- Closes the gear case of a mop drive that swings 60 degrees about its motor. It also carries the motor that lifts the mop.
- Datum: mop motor's axis, x toward the spindle, z from the case's underside.
- Case rim at z = 16.4: width 32.4 round x = 0 to 50.4; 2.2 screws at (3, 18.5), (12, -18.5), (40, -18.5).
- Gear pins of 2 at x = 16.8 and 33.6, ending at z = 17. Gears reach z = 15.3 and 10.7.
- Mop motor above: 24.4 across, pilot 6.4, M3 at y = ±8.5.
- Spindle at x = 50.4: hexagon 5, turns and slides.
- Lift motor: 12 x 10 x 24, along x, face x = 37.8, axis z = 32, 0.1 N m. Its cam (16 across, 5 eccentric, x = 39.6 to 43.1) must stop at both dead centres. A clamp at z = 37 has screws at (27, ±9.8).
- Fixed bracket: bore 28.7, z = 20.6 to 25.5. Swing pinion: 12 teeth, module 0.6, profile shift +0.33, 21.6 away at -91 degrees, 0.4 N m on the arm.
- 200,000 yearly.

Pins, two motors and a pivot must keep their places under load, so everything is one moulding in glass-filled nylon on a plate 1.6 thick.

Bosses below hold the pins' ends. A bore of 6.1, 6 long, steadies the spindle's corners, which measure 5.8.

Round the motor stands a collar 28.5 across, with 0.1 clearance a side in the bracket. A shoulder under the bracket keeps the arm down. Below the bracket lie 15 teeth of a 60-tooth sector: ten for the swing and spares at both ends. At 0.4 N m a tooth carries 0.4 / 0.018 = 22 N, about 26 MPa.

Saddles cradle the lift motor between two cored screw posts. One upright with its face at y = -8 stops the cam at both dead centres, since the cam swings toward it only beyond them. The motor pushes it with 0.1 / 0.005 = 20 N; over 19 of height that is 15 MPa at the 2.9 x 7.2 root.

The part in CadQuery (millimetres):

```python
"""Right mop lid."""

import math
import cadquery as cq

DRAFT, FINE_DRAFT = 1.0, 0.6
PILOT = {2.2: 1.7, 2.9: 2.3, 3.5: 2.8}  # ISO 7049 tapping screws
CLEAR = {1.6: 1.8, 2.2: 2.5, 2.5: 2.8, 2.9: 3.3, 3: 3.3, 3.5: 3.9}
MODULE, PINION, WHEEL, SECTOR, SHIFT, BACKLASH = 0.6, 12, 44, 60, 0.33, 0.1
STAGE = MODULE * (PINION + WHEEL) / 2
REACH = 3 * STAGE
CASE_R = 16.2
CASE_WALL = 1.6
GEAR_Z = 2.6
GEAR_STEP = 4.6
GEAR_FACE = 3.5
EARS = [(3, 18.5), (12, -18.5), (40, -18.5)]
GEAR_PIN_D = 2
CAM_R = 8
CAM_THROW = 5
BRUSH_SWING = 60
MOP_Z = 30
HEAD_Z = 65
LIFT_Z, LIFT_X, LIFT_POSTS = HEAD_Z - MOP_Z - CAM_R + CAM_THROW, 37.8, [(27, -9.8), (27, 9.8)]
SWING_ANGLE = -91
BRACKET_Z = 23
SPLIT_Z = GEAR_Z + 3 * GEAR_STEP
TOP = SPLIT_Z + CASE_WALL


def polar(r, degrees):
    return (r * math.cos(math.radians(degrees)), r * math.sin(math.radians(degrees)))


def pad(x0, x1, y0, y1, root, tip):
    """A drafted pad, rib or pocket."""
    return (
        cq.Workplane("XY", origin=((x0 + x1) / 2, (y0 + y1) / 2, root))
        .rect(x1 - x0, y1 - y0)
        .extrude(tip - root, taper=FINE_DRAFT)
    )


def pegs(points, d, root, tip, draft=DRAFT):
    high, way = abs(tip - root), math.copysign(1, tip - root)
    cone = cq.Solid.makeCone(
        d / 2,
        d / 2 - high * math.tan(math.radians(draft)),
        high,
        cq.Vector(0, 0, 0),
        cq.Vector(0, 0, way),
    )
    return (
        cq.Workplane("XY", origin=(0, 0, root))
        .pushPoints(points)
        .eachpoint(lambda loc: cone.moved(loc), useLocalCoordinates=True)
    )


def holes(points, d, floor, mouth):
    return (
        cq.Workplane("XY", origin=(0, 0, min(floor, mouth)))
        .pushPoints(points)
        .circle(d / 2)
        .extrude(abs(mouth - floor))
    )


def seat(x, d, floor, mouth, lead=0.4):
    """Bores with a lead-in chamfer at their mouth."""
    chamfer = pegs([(x, 0)], d + 2 * lead, mouth, mouth + math.copysign(lead, floor - mouth), 45)
    return holes([(x, 0)], d, floor, mouth).union(chamfer)


def teeth(count, shift, first, last, height):
    """Involute sector with the teeth first to last, counted from a tooth on +x."""
    pitch, angle = MODULE * count / 2, math.radians(20)
    base, tip, root = pitch * math.cos(angle), pitch + MODULE * (1 + shift) - 0.05, pitch - MODULE * (1.25 - shift)

    def involute(r):
        a = math.acos(min(base / r, 1))
        return math.tan(a) - a

    def half(r):
        thickness = MODULE * (math.pi / 2 + 2 * shift * math.tan(angle)) - BACKLASH / 2
        return math.degrees(thickness / 2 / pitch + involute(pitch) - involute(r))

    radii, step = (root, (max(root, base) + tip) / 2, tip), 360 / count
    outline = cq.Workplane("XY", origin=(0, 0, SPLIT_Z)).moveTo(0, 0)
    for k in range(first, last + 1):
        for s in (-1, 1):
            a, b, c = [polar(r, k * step + s * half(r)) for r in radii[::-s]]
            outline = outline.lineTo(*a).threePointArc(b, c)
    return outline.close().extrude(height)


def gear_lid(screw, spacing, pilot):
    """The plate with the motor's seat and the gear pins' bosses."""
    lid = (
        cq.Workplane("XY", origin=(0, 0, SPLIT_Z))
        .center(REACH / 2, 0)
        .slot2D(REACH + 2 * CASE_R, 2 * CASE_R)
        .extrude(CASE_WALL)
    )
    lid = lid.union(holes(EARS, 6.2, SPLIT_Z, TOP))
    for k in (1, 2):
        face = GEAR_Z + (3 - k) * GEAR_STEP + GEAR_FACE + 0.2
        lid = lid.union(pegs([(k * STAGE, 0)], 5, SPLIT_Z, face))
        lid = lid.cut(seat(k * STAGE, GEAR_PIN_D + 0.05, SPLIT_Z + 0.7, face))
    return (
        lid.cut(holes(EARS, CLEAR[2.2], SPLIT_Z, TOP))
        .cut(holes([(0, -spacing / 2), (0, spacing / 2)], CLEAR[screw], SPLIT_Z, TOP))
        .cut(holes([(0, 0)], pilot, SPLIT_Z, TOP))
    )


def swing_sector():
    """The collar on which an arm turns, and its teeth."""
    first = round((SWING_ANGLE - BRUSH_SWING) * SECTOR / 360) - 2
    last = round(SWING_ANGLE * SECTOR / 360) + 2
    sector = teeth(SECTOR, -SHIFT, first, last, 4).cut(holes([(0, 0)], 27, SPLIT_Z, SPLIT_Z + 4))
    collar = (
        cq.Workplane("XZ")
        .polyline([
            (12.5, TOP),
            (15.6, TOP),
            (15.55, SPLIT_Z + 4),
            (14.25, SPLIT_Z + 4),
            (14.15, BRACKET_Z + 2.5),
            (12.6, BRACKET_Z + 2.5),
        ])
        .close()
        .revolve(360, (0, 0, 0), (0, 1, 0))
    )
    return sector.union(collar)


def n20_cradle(face, axis_z, floor):
    """Saddles for an N20 gear motor that lies along x with its face at x = face. Its gear head sits between a lip and a round saddle."""
    cradle = pad(face - 2, face + 1.3, -5, 5, floor, axis_z - 2.6)
    for x in (face - 17, face - 10, face - 2.5):
        cradle = cradle.union(pad(x - 0.9, x + 0.9, -8, 8, floor, axis_z + 1))
    across = cq.Workplane("YZ", origin=(face - 20, 0, axis_z))
    can = (
        across.circle(6.07).extrude(11)
        .union(across.center(0, 2.5).rect(12.14, 5).extrude(11))
        .intersect(across.rect(14, 10).extrude(11))
    )
    head = cq.Workplane("YZ", origin=(face - 9.05, 0, axis_z)).rect(12.14, 10).extrude(9.08)
    return cradle.cut(can).cut(head)


def add_posts(body, points, far, near, top, screw, wide):
    """Screw bosses on a wall that lies between the levels far and near, cored from the far side."""
    slope, grip = math.tan(math.radians(FINE_DRAFT)), 3.2 * screw
    core_d = wide - 3.2 + 2 * (top - grip - far) * slope
    return (
        body.union(pegs(points, wide + 2 * (top - near + 0.3) * slope, near - 0.3, top, FINE_DRAFT))
        .cut(pegs(points, core_d, far, top - grip, FINE_DRAFT))
        .cut(holes(points, PILOT[screw], top - grip - 1, top))
    )


def mop_lid():
    lid = gear_lid(3, 17, 6.6)
    lid = lid.union(pegs([(REACH, 0)], 9.4, SPLIT_Z, TOP - 6))
    lid = lid.cut(seat(REACH, 6.1, TOP - 6, TOP))
    lid = lid.union(n20_cradle(LIFT_X, LIFT_Z, TOP))
    lid = add_posts(lid, LIFT_POSTS, SPLIT_Z, TOP, LIFT_Z + 5, 2.2, wide=5.6)
    stop = pad(LIFT_X + 1.1, LIFT_X + 4, -CAM_R - 7.2, -CAM_R, TOP, LIFT_Z + CAM_THROW + 1.5)  # stops the cam just past each dead centre
    return lid.union(stop)


result = mop_lid().union(swing_sector())
```
